- This link joins the shoulder and elbow of a small robot arm, 230 mm apart on parallel axes.
- Datum: x sideways from the base axis, z up from the shoulder axis.
- Shoulder output, facing +x: face at x = 99.75, 42 mm pilot, eight M2.5 threads on 36.5 mm, a 2.5 mm dowel on that circle straight above the axis, midway between two threads, leads from a central 10 mm hole, through a bush 12 mm outside. The 70 mm shoulder tube ends at x = 96.75.
- Elbow motor unit at z = 230: 60 mm diameter, mounting face at x = 59.75 facing −x, eight M2.5 threads on 54 mm, a 2.5 mm dowel on that circle straight above the axis, midway between two threads. It reaches back to x = 135 and goes in from +x. Its turning output, 42 mm across, stands out through this link to x = 54.25. The 65 mm elbow tube ends at x = 56.75.
- A plastic cover sits at x = 125, with M1.6 screws at y = ±31.7, ±31.3 and ±29.9 for z = −3, 50 and 174.
- Loads: 37 N m peak about the shoulder; 5.3 N m of twist along the beam, and up to 37 N m at the base joint's peak, which also bends the beam sideways when it lies level.
- Indoors; 200 a year.

Bending about the shoulder is easy. A crown about 3.6 mm thick and 68 mm wide has a section modulus near 2,800 mm³, so 37 N m gives 13 MPa. Sideways the open channel is weaker: its section modulus is near 500 mm³, so the base joint's 37 N m gives 74 MPa, under a third of the 240 MPa at which 6061-T6 yields. Twist decides the shape.

The beam is open toward the cover, because the motor unit and the leads go in there. A plain open channel 4 mm thick would twist 5,300 × 160 / (26,000 × 1,700) = 0.019 rad, about 1.1°. At the peak of 37 N m it would twist 7.7°, with 37,000 × 4 / 1,700 = 87 MPa of shear, under two thirds of the 139 MPa at which the alloy yields. Three diagonal ribs, 4 mm thick, brace it from wall to wall. They end 1 mm under the cover's seat, and the leads pass over them.

I mill it on a five-axis machine from 6061-T6 plate, stretched (T651) so that it warps little. Even a block without stock weighs 3.8 kg and the arm 0.4 kg, so nine tenths turn into chips, some 680 kg a year, and the machine is busy for longer than with a casting. The elbow seat is 60 mm over 8 mm of length, then 0.3 mm wider, so that only the front fits closely. A 4.5 mm plate takes the shoulder screws. Both round bosses blend into the crown.

A sand casting would save most of those chips, but not in this shape: the elbow boss stands straight for 68 mm and would tear the sand. Walls and ribs would need 1° of draft as added metal, which is 1.2 mm at the elbow's end of the cover's seat, where the cover would have to follow. Milled, they stay straight and the cover fits flush. The room's corners are drawn sharp; a 6 mm ball-nosed cutter leaves 3 mm fillets in them, where nothing has to sit.

The model, in build123d:

```python
"""Upper arm."""

import functools
import math
from dataclasses import dataclass
from build123d import *

J1_SEAM, J2_HEIGHT = 97, 149  # above the bench
J2_SEAM, J3_SEAM = 97, 57  # sideways from the base axis
UPPER_ARM = 230
J4_SEAM = 95
SEAM = 0.5  # gap between two links
TICK_W, TICK_L, TICK_DEEP = 1, 3, 0.4  # zero marks at the seams
LEAD_IN = 0.3
PITCH = {1.6: 0.35, 2: 0.4, 2.5: 0.45, 3: 0.5, 4: 0.7, 5: 0.8}
CORE = {1.6: 1.25, 2: 1.6, 2.5: 2.05, 3: 2.5, 4: 3.3, 5: 4.2}
CLEAR = {1.6: 1.8, 2: 2.2, 2.5: 2.7, 3: 3.2, 4: 4.5}
DRILL_POINT = 140
OUTPUT_FACE = 5.5
LIP = 1  # before a motor bearing
CLAMP_GAP = 0.25  # the clamp ring stays clear of the housing, so the tie screws (1 N m; small, 0.55) squeeze a bearing of any width from 0 to 0.12 under
SPLINE_T = 3
PILOT, GLAND, CORD = 2, 0.8, 1  # the length of each pilot in the stack, O-ring room, O-ring cord
BALL_W = 4
BULKHEAD = 1.5
SEAL_W = 3
MOUNT_SCREW = 2.5
MOUNT_COUNT = 8
DOWEL = 2.5
PIN_BEYOND = 1.5
OUTPUT_GAP = 1.4
ENCODER_ROOM = 4.4
STANDOFF = (4, 8, 3)


@dataclass(frozen=True)
class Module:
    od: int
    pcd: float  # mounting threads, tie screws and stack pins
    flange: float
    flange_pcd: float
    race: tuple  # crossed roller bearing: bore, outside, width
    lip: float  # before it
    clamp: float  # thickness of the ring nut on its inner ring
    size: int  # of the strain wave set
    pitch_d: float
    cup: float  # length of the flexspline
    teeth_w: float
    boss: tuple  # flexspline: bore, bolt circle, outside
    cup_screws: int  # a pin stands after every second one
    o_ring: int
    tube: int  # outside; the wall is 1
    ball: tuple  # motor bearings: number, bore, outside
    stator: tuple  # bore, outside, length
    rotor: tuple
    overhang: float  # of the windings
    slots: int
    poles: int
    brake: tuple  # outside, length
    tie: tuple  # screw, length
    pin: tuple  # the two that carry the circular spline's torque: diameter, length
    torque: tuple  # rated, peak: the motor's, times the ratio, at 54 to 65 % efficiency
    motor: str
    holding: float  # of the brake, N m
    grams: tuple  # crossed roller bearing, strain wave set, stator, rotor, brake

    body_d = property(lambda m: m.od - 0.6)
    race_d = property(lambda m: (m.race[0] + m.race[1]) / 2)
    boss_d = property(lambda m: m.ball[2] + 3)
    tail_d = property(lambda m: m.ball[1] - 0.2)
    hub_thread = property(lambda m: m.ball[1] - 1)
    race_back = property(lambda m: -m.lip - m.race[2])
    ring_front = property(lambda m: m.race_back - PILOT)
    housing_back = property(lambda m: m.ring_front + CLAMP_GAP)
    cup_top = property(lambda m: m.race_back - m.clamp)
    cup_end = property(lambda m: m.cup_top - m.cup)
    spline_back = property(lambda m: m.cup_end + PILOT)
    spline_front = property(lambda m: m.spline_back + SPLINE_T)
    pin_front = property(lambda m: m.spline_back - PIN_BEYOND + m.pin[1])
    shaft_front = property(lambda m: m.cup_end + m.teeth_w - SEAL_W / 2)
    gland_d = property(lambda m: m.o_ring + 2 * CORD + 0.2)
    bulkhead = property(lambda m: m.cup_end - GLAND)
    ball_front = property(lambda m: m.bulkhead - LIP)
    stack_front = property(lambda m: m.bulkhead - BULKHEAD - 1 - m.overhang)
    stack_back = property(lambda m: m.stack_front - m.stator[2])
    winding_end = property(lambda m: m.stack_back - m.overhang)
    ball_rear = property(lambda m: m.stack_back - 0.7 - BALL_W)
    cap_face = property(lambda m: m.winding_end - 0.6)
    cap_seat = property(lambda m: m.cap_face - PILOT)
    brake_back = property(lambda m: m.cap_seat - m.brake[1])
    shaft_end = property(lambda m: m.brake_back - 0.4)
    board_seat = property(lambda m: m.brake_back - ENCODER_ROOM)
    cap_back = property(lambda m: m.board_seat + STANDOFF[1])
    ring_face = property(lambda m: m.board_seat + OUTPUT_GAP)


LARGE = Module(od=60, pcd=54, flange=42, flange_pcd=36.5, race=(30, 46, 8), lip=1.5, clamp=3.5, size=17, pitch_d=43.2, cup=18, teeth_w=6, boss=(14, 20, 27.2), cup_screws=8,
               o_ring=46, tube=12, ball=(6703, 17, 23), stator=(34, 48, 11), rotor=(20, 33.2), overhang=4, slots=18, poles=20, brake=(38, 9), tie=(3, 55), pin=(3, 24),
               torque=(22, 37), motor="48 x 11, bore 20, 0.34 N m at 2.8 A, 0.6 N m at 5 A, 48 V 107 W", holding=0.25, grams=(48, 120, 104, 46, 56))
SMALL = Module(od=50, pcd=45, flange=36, flange_pcd=31, race=(30, 41, 5), lip=1, clamp=2, size=14, pitch_d=35.6, cup=11, teeth_w=4.5, boss=(12, 17, 23), cup_screws=6,
               o_ring=38, tube=10, ball=(6702, 15, 21), stator=(25.5, 40, 8), rotor=(17, 24.7), overhang=3.6, slots=12, poles=14, brake=(36, 7.5), tie=(2.5, 40), pin=(2.5, 16),
               torque=(5.4, 19), motor="40 x 8, bore 17, 0.1 N m at 0.9 A, 0.3 N m at 2.7 A, 48 V 31 W", holding=0.12, grams=(20, 64, 58, 16, 42))
LINK_LIP, SEAT_L = 2.5, 8  # the lip that a module is screwed to, and its H7 seat
SEAT_LEAD_IN, SEAT_RELIEF = 0.9, 0.3  # behind a short seat; on the diameter of a long bore
DOWEL_PLAY, DOWEL_SLOT = 0.05, (0.6, 2.2)  # a dowel only clocks: its slot is so much longer toward the axis, and so deep
MOUNT_FACE = SEAM / 2 + LINK_LIP  # behind the seam
SPIGOT = OUTPUT_FACE - MOUNT_FACE  # the output face, beyond the seam
PLATE_TOP = SPIGOT + 4.5  # under the heads of the output screws
FLOOR = PLATE_TOP + 1.6  # floor round that spot face
COUNTERSINK = {2: 4.5, 2.5: 5.6}  # for ISO 10642 heads
COLUMN_D = 70


@dataclass(frozen=True)
class Bend:
    """A tube bent through a right angle. Its axes cross at the origin; it comes from the joint below (-z) and holds the next module along +x."""
    inlet: float  # to the seam
    outlet: float
    r_in: float
    r_out: float
    corner: float  # where the bend starts on each leg
    swell: float  # of the outer curve
    wall: float
    cover_wall: float
    edge: tuple  # of the cover, from the side: x, z, radius
    screws: tuple  # the legs that the cover is screwed to
    ticks: tuple  # angles round the inlet and round the outlet
    before: Module
    holds: Module


COVER_SCREW = 1.6
COVER_DEPTH = 5.7
GROOVE_IN = 3.2
COVER_BOSS = (6.5, 9)
SHOULDER = Bend(J2_HEIGHT - J1_SEAM, J2_SEAM, COLUMN_D / 2, COLUMN_D / 2, 39, 1.5, 4, 2, ((4, -37, 3), (4, -2.5, 12), (48, -2.5, 13)), ("inlet", "outlet"), ((90, 270), (90, 270)), LARGE, LARGE)
ELBOW = Bend(J3_SEAM, J4_SEAM, 32.5, 30, 39, 2, 4, 2, ((9, -41.5, 10), (9, -2.5, 14), (47.5, -2.5, 10)), ("inlet", "outlet"), ((0, 180), (0, 180)), LARGE, SMALL)
BEAM_IN, BEAM_SIDE, BEAM_OUT = 108.5, 120, 125  # crown, where the straight side begins, the lid's seat
ARM_TICKS = (90, 270)
BEAM_WALL = 4
RIB_T, RIB_TOP, RIB_NODES = 4, 124, (20, 82, 143, 203)  # a zigzag from wall to wall braces the open beam against twist
LID_SCREWS = (-3, 50, 174)  # up the beam
ELBOW_WEB = (100, 15, 2.2)  # the crown swells into the elbow's boss: from this height, by so much, along a curve of this power
SHOULDER_WEB = (22, 7, 17)  # and into the shoulder's: at this height, by so much, over this length
SHOULDER_BLEND, ELBOW_BLEND, BLEND_SINK = 5, 9, 0.15  # the legs of the fillets at those bosses, whose edges end so far under the skin
LOW = (Align.CENTER, Align.CENTER, Align.MIN)


def sin(degrees):
    return math.sin(math.radians(degrees))


def cos(degrees):
    return math.cos(math.radians(degrees))


def circle_of(diameter, count, start=0.0):
    """Points on a bolt circle."""
    return [(diameter / 2 * cos(start + 360 * k / count), diameter / 2 * sin(start + 360 * k / count)) for k in range(count)]


def mount_circle(diameter):
    return circle_of(diameter, MOUNT_COUNT, 180 / MOUNT_COUNT)


def chamfered(profile):
    """A turned profile of (diameter, z) or (diameter, z, chamfer) as points (radius, z)."""
    points, out = [Vector(p[0] / 2, p[1]) for p in profile], []
    for k, (p, given) in enumerate(zip(points, profile)):
        beside = (points[k - 1], points[(k + 1) % len(points)])
        out += [p + (q - p).normalized() * given[2] for q in beside] if len(given) > 2 else [p]
    return [(p.X, p.Y) for p in out]


def turned(profile):
    """The profile revolved about z."""
    with BuildPart() as part:
        with BuildSketch(Plane.XZ):
            with BuildLine():
                Polyline(*chamfered(profile), close=True)
            make_face()
        revolve(axis=Axis.Z)
    return part.part


def drilled(d, depth):
    """The depth of a blind tapped hole's core, which lets the tap run out."""
    return depth + 1.5 * PITCH[d] + 0.1


def point_of(d):
    return d / 2 / math.tan(math.radians(DRILL_POINT / 2))


@functools.cache
def tapped(d, depth, above=0.0):
    """A blind tapped hole, from z = 0 down."""
    end = -drilled(d, depth)
    return turned([(0, above), (d, above), (d, -depth), (CORE[d], -depth), (CORE[d], end), (0, end - point_of(CORE[d]))])


@functools.cache
def countersunk(d, depth, sunk=0.0):
    """A clearance hole for an ISO 10642 head that lies sunk under z = 0."""
    mouth = COUNTERSINK[d] + 2 * sunk
    return turned([(0, 0.2), (mouth + 0.4, 0.2), (CLEAR[d], (CLEAR[d] - mouth) / 2), (CLEAR[d], -depth), (0, -depth)])


def ticks(radius, angles, side):
    """Zero marks round a seam at z = 0, on the link that lies toward side."""
    with BuildPart() as marks:
        with BuildSketch():
            for angle in angles:
                with Locations(Rot(0, 0, angle) * Pos(radius - TICK_DEEP + TICK_W, 0)):
                    SlotOverall(2 * TICK_W, TICK_W)
        extrude(amount=side * (TICK_L + SEAM / 2))
    return marks.solids()


def spot_face(m):
    return m.flange_pcd + 7


def dowel_slot(circle):
    """On that bolt circle, toward +x."""
    with BuildSketch() as slot:
        with Locations((circle / 2, 0)):
            SlotCenterToCenter(DOWEL_SLOT[0], DOWEL + DOWEL_PLAY)
    return slot.face()


@functools.cache
def dowel_pocket(circle):
    """That slot from z = 0 up, with a lead-in."""
    with BuildPart() as pocket:
        extrude(dowel_slot(circle), DOWEL_SLOT[1])
        with BuildSketch():
            with Locations((circle / 2, 0)):
                SlotCenterToCenter(DOWEL_SLOT[0], DOWEL + DOWEL_PLAY + 2 * LEAD_IN)
        extrude(amount=LEAD_IN, taper=45)
    return pocket.part


@functools.cache
def output_seat(m):
    """What is cut in a link that sits on a module's output. z = 0 is the seam, the link lies toward +z."""
    face, way = SEAM / 2, m.tube
    with BuildPart() as cut:
        add(turned([(0, face), (m.flange + 2 * LEAD_IN, face), (m.flange, face + LEAD_IN), (m.flange, SPIGOT), (way, SPIGOT), (way, PLATE_TOP - 1), (way + 2, PLATE_TOP),
                    (spot_face(m), PLATE_TOP), (spot_face(m), FLOOR + 0.01), (0, FLOOR + 0.01)]))
        with Locations((0, 0, SPIGOT)):
            with Locations(*mount_circle(m.flange_pcd)):
                Cylinder(CLEAR[MOUNT_SCREW] / 2, PLATE_TOP - SPIGOT, align=LOW)
            add(dowel_pocket(m.flange_pcd))
    return cut.part


@functools.cache
def module_seat(m, length=SEAT_L):
    """What is cut in a link that holds a module. z = 0 is the seam, the link lies toward -z."""
    face, back, relief = -SEAM / 2, -MOUNT_FACE - length, -MOUNT_FACE - SEAT_L
    behind = [(m.od, relief), (m.od + SEAT_RELIEF, relief), (m.od + SEAT_RELIEF, back)] if length > SEAT_L else [(m.od, back + SEAT_LEAD_IN), (m.od + 2 * SEAT_LEAD_IN, back)]
    with BuildPart() as cut:
        add(turned([(0, face), (m.flange + 1.6, face), (m.flange + 1, face - LEAD_IN), (m.flange + 1, -MOUNT_FACE), (m.od, -MOUNT_FACE), *behind, (0, back)]))
        with Locations(*[(x, y, face) for x, y in mount_circle(m.pcd)]):
            add(countersunk(MOUNT_SCREW, LINK_LIP))
        extrude(Pos(0, 0, face) * dowel_slot(m.pcd), -LINK_LIP)  # the module's dowel lets it in one way only
    return cut.part


ARM_INLET = Plane((J2_SEAM, 0, 0), x_dir=(0, 0, 1), z_dir=(1, 0, 0))
ARM_OUTLET = Plane((J3_SEAM, 0, UPPER_ARM), x_dir=(0, 0, 1), z_dir=(-1, 0, 0))
ARM_TAPER = math.degrees(math.asin((SHOULDER.r_out - ELBOW.r_in) / UPPER_ARM))


def beam_outline(inset=0.0):
    """The beam seen along J2: two rounds and their tangents."""
    low, high = SHOULDER.r_out - inset, ELBOW.r_in - inset
    a, b = (low * cos(ARM_TAPER), low * sin(ARM_TAPER)), (high * cos(ARM_TAPER), UPPER_ARM + high * sin(ARM_TAPER))
    with BuildSketch() as sketch:
        with BuildLine():
            Line(a, b)
            ThreePointArc(b, (0, UPPER_ARM + high), (-b[0], b[1]))
            Line((-b[0], b[1]), (-a[0], a[1]))
            ThreePointArc((-a[0], a[1]), (0, -low), a)
        make_face()
    return sketch.face()


def beam_half(z):
    return (SHOULDER.r_out - z * sin(ARM_TAPER)) / cos(ARM_TAPER) if z >= 0 else math.sqrt(SHOULDER.r_out ** 2 - z ** 2)


def crown(wall=0.0):
    """The beam's rounded inner side between the two axes, or the room inside that wall."""
    base, foot = BEAM_SIDE + 0.5, UPPER_ARM - ELBOW.r_in
    with BuildPart() as side:
        for k in range(24):
            z = UPPER_ARM * k / 23
            swell = (max(z - ELBOW_WEB[0], 0) / (foot - ELBOW_WEB[0])) ** ELBOW_WEB[2]
            x = BEAM_IN + 0.9 * wall - ELBOW_WEB[1] * swell - SHOULDER_WEB[1] * math.exp(-((z - SHOULDER_WEB[0]) / SHOULDER_WEB[2]) ** 2)
            half, fullness = beam_half(z) - wall - 0.05, 1.8 - 0.25 * swell
            with BuildSketch(Plane.XY.offset(z)):
                with BuildLine():
                    Bezier((base, half), (x, half), (x, 0), weights=[1, fullness, 1])
                    Bezier((x, 0), (x, -half), (base, -half), weights=[1, fullness, 1])
                    Line((base, -half), (base, half))
                make_face()
        loft()
    return side.part


def boss_blend(side, z, radius, leg):
    """The fillet between that crown and the boss at this height. It runs out toward the beam's edges."""
    with BuildPart() as blend:
        for angle in range(-80, 81, 10):
            out, run, rise = Vector(0, sin(angle), -cos(angle) if z else cos(angle)), leg * cos(angle), leg * cos(angle) ** 2
            corner, tip = [side.find_intersection_points(Axis(Vector(0, 0, z) + out * r, (1, 0, 0)))[0][0].X for r in (radius, radius + rise)]
            with BuildSketch(Plane(Vector(BLEND_SINK, 0, z) + out * (radius - BLEND_SINK), x_dir=(1, 0, 0), z_dir=Vector(1, 0, 0).cross(out))):
                with BuildLine():
                    curve = Bezier((corner - run, 0), (corner, 0), (tip, rise))
                    Polyline(curve @ 1, (tip + 1, rise), (tip + 1, -1), (corner - run, -1), curve @ 0)
                make_face()
        loft()
    return blend.part


@functools.cache
def arm_body():
    side = crown()
    with BuildPart() as body:
        extrude(Plane.YZ.offset(BEAM_SIDE) * beam_outline(), BEAM_OUT - BEAM_SIDE)
        for start, z, radius in ((J2_SEAM, 0, SHOULDER.r_out), (J3_SEAM, UPPER_ARM, ELBOW.r_in)):
            with BuildSketch(Plane((start + SEAM / 2, 0, z), x_dir=(0, 0, -1 if z == 0 else 1), z_dir=(1, 0, 0))):
                Circle(radius)
            extrude(amount=BEAM_SIDE - start - SEAM / 2)
        add(side)
        add(boss_blend(side, 0, SHOULDER.r_out, SHOULDER_BLEND))
        add(boss_blend(side, UPPER_ARM, ELBOW.r_in, ELBOW_BLEND))
    return body.part


def lid_bosses():
    """They stand in from the wall round the lid's threads."""
    wide = COVER_BOSS[0]
    with BuildPart() as bosses:
        with BuildSketch(*[Plane(place) for place in lid_screws()]):
            with Locations((wide / 2, 0)):
                SlotCenterToCenter(wide, wide)
        extrude(amount=BEAM_OUT - J2_SEAM, both=True)
    return bosses.solids()


@functools.cache
def arm_room():
    """The pockets between the ribs, and the room over the shoulder's screws. A 6 mm ball-nosed cutter leaves 3 mm fillets in the corners, which are drawn sharp."""
    bosses = lid_bosses()
    with BuildPart() as room:
        extrude(Plane.YZ.offset(BEAM_SIDE) * beam_outline(BEAM_WALL), BEAM_OUT + 1 - BEAM_SIDE)
        add(crown(BEAM_WALL))
        with BuildSketch(Plane.YZ.offset(J3_SEAM)):
            nodes = [((-1) ** k * (beam_half(z) - BEAM_WALL + 1), z) for k, z in enumerate(RIB_NODES)]
            for ends in zip(nodes, nodes[1:]):
                SlotArc(Edge.make_line(*ends), RIB_T)
        extrude(amount=RIB_TOP - J3_SEAM, mode=Mode.SUBTRACT)
        with BuildSketch(Plane.YZ.offset(J2_SEAM)):
            Circle(SHOULDER.r_out)
        extrude(amount=FLOOR, mode=Mode.SUBTRACT)
        with BuildSketch(Plane.YZ.offset(J2_SEAM + FLOOR)):
            Circle(SHOULDER.r_out - BEAM_WALL - 1)
        extrude(amount=BEAM_OUT + 1 - J2_SEAM - FLOOR)
        add(bosses, mode=Mode.SUBTRACT)
    return room.part


def lid_screws():
    return [Plane((BEAM_OUT, side * (beam_half(z) - GROOVE_IN), z), (0, side, 0), (1, 0, 0)).location for z in LID_SCREWS for side in (1, -1)]


with BuildPart() as arm:
    add(arm_body())
    add(arm_room(), mode=Mode.SUBTRACT)
    with Locations(ARM_INLET):
        add(output_seat(LARGE), mode=Mode.SUBTRACT)
        add(ticks(SHOULDER.r_out, ARM_TICKS, 1), mode=Mode.SUBTRACT)
    with Locations(ARM_OUTLET):
        add(module_seat(LARGE, BEAM_OUT - J3_SEAM), mode=Mode.SUBTRACT)
        add(ticks(ELBOW.r_in, ARM_TICKS, -1), mode=Mode.SUBTRACT)
    with Locations(*lid_screws()):
        add(tapped(COVER_SCREW, COVER_DEPTH), mode=Mode.SUBTRACT)

result = arm.part
```
